A hollow tilt shaft carries a camera housing on each end. We need the hub between shaft and housing, one design for both ends; 240 a year.

Measure along the shaft from the inner face of the housing's 3 mm wall, outward positive. The shaft is 20 mm outside, 12 mm inside, and ends at 9 mm; leads leave it there. The wall has a 26 mm hole. A fixed casing lies at -6 mm, and the camera's seat begins at 13 mm.

The hub is bolted into the housing first, from the shaft side, and then slid onto the shaft. After that it can be reached only square to the shaft, through the housing's open front and back. It must also hold a 4 mm hardened stop pin, 20.5 mm above the axis. Torque reaches 6 N m, all of it through one hub when the pin hits its stop. The housing weighs 15 N.

Access decides how torque gets across: only screws from front and back can be reached. Two M4 screws therefore go through the hub at 5 mm into threads in the shaft's wall. At 6 N m each carries 6000 / 20 = 300 N, or 34 MPa in shear. Their heads sink 2 mm into the rim.

The hub is turned from aluminium 6061: a disc 48 mm across and 11 mm thick, which stays short of the camera's seat. A 25.95 mm nose centres it in the housing wall and ends at -5 mm, 1 mm off the casing. Nose and 20.02 mm bore are cut in one chucking, so the housing runs true. At 9 mm the bore narrows to 16 mm; this lip stops on the shaft's end and sets the position, and the leads still pass.

Four M4 threads on a 36 mm circle hold the housing. One piece fits either end. The stop pin's hole is repeated on the opposite side, so the hub can be bolted in either way up.

CAD program (OpenSCAD, mm):

```openscad
// Pod hub. Its lip stops on the shaft's end, and two screws go through it into the shaft's wall.

$fn = 96;

LEAD_IN = 0.5;
TIGHT = -0.02;
HOLLOW_D = 20;
HOLLOW_SEAT = HOLLOW_D + 0.02;
STOP_PIN_R = 20.5;
STOP_PIN_D = 4;
POD_WALL = 3;
POD_HUB_D = 48;
POD_HUB_T = 11;
POD_HUB_PILOT = 26;
POD_HUB_CIRCLE = 36;
POD_HUB_LIP = 2;
CROSS_SCREW_Z = 5;
SIDES = [-1, 1];
EPS = 0.01;

CROSS_SCREW_SINK = 2;

nose = -POD_WALL - 2;
lip = POD_HUB_T - POD_HUB_LIP;

// A hole down along -z from its mouth at the origin.
module drilled(d, depth) {
    translate([0, 0, -depth])
        cylinder(d = d, h = depth + EPS);
}

module on_circle(d, count = 4, first = 45) {
    for (k = [0 : count - 1])
        rotate([0, 0, first + k * 360 / count])
            translate([d / 2, 0, 0])
                children();
}

// The outline of the turned piece, as (radius, z).
module half_section() {
    seat_r = HOLLOW_SEAT / 2;
    pilot_r = (POD_HUB_PILOT - 0.05) / 2;
    hub_r = POD_HUB_D / 2;
    lip_r = 16 / 2;
    polygon([
        [seat_r, nose + LEAD_IN],
        [seat_r + LEAD_IN, nose],
        [pilot_r - LEAD_IN, nose],
        [pilot_r, nose + LEAD_IN],
        [pilot_r, 0],
        [hub_r, 0],
        [hub_r, POD_HUB_T - LEAD_IN],
        [hub_r - LEAD_IN, POD_HUB_T],
        [lip_r + LEAD_IN, POD_HUB_T],
        [lip_r, POD_HUB_T - LEAD_IN],
        [lip_r, lip],
        [seat_r, lip]
    ]);
}

difference() {
    rotate_extrude()
        half_section();

    // M4
    translate([0, 0, POD_HUB_T])
        on_circle(POD_HUB_CIRCLE)
            drilled(4, POD_HUB_T + EPS);

    // the stop pin takes the upper one
    for (s = SIDES)
        translate([0, s * STOP_PIN_R, POD_HUB_T])
            drilled(STOP_PIN_D + TIGHT, POD_HUB_T + EPS);

    // cross screws, with their heads sunk
    for (s = SIDES)
        translate([s * POD_HUB_D / 2, 0, CROSS_SCREW_Z])
            rotate([0, s * 90, 0]) {
                drilled(7.5, CROSS_SCREW_SINK);
                drilled(4.2, POD_HUB_D / 2);
            }
}
```
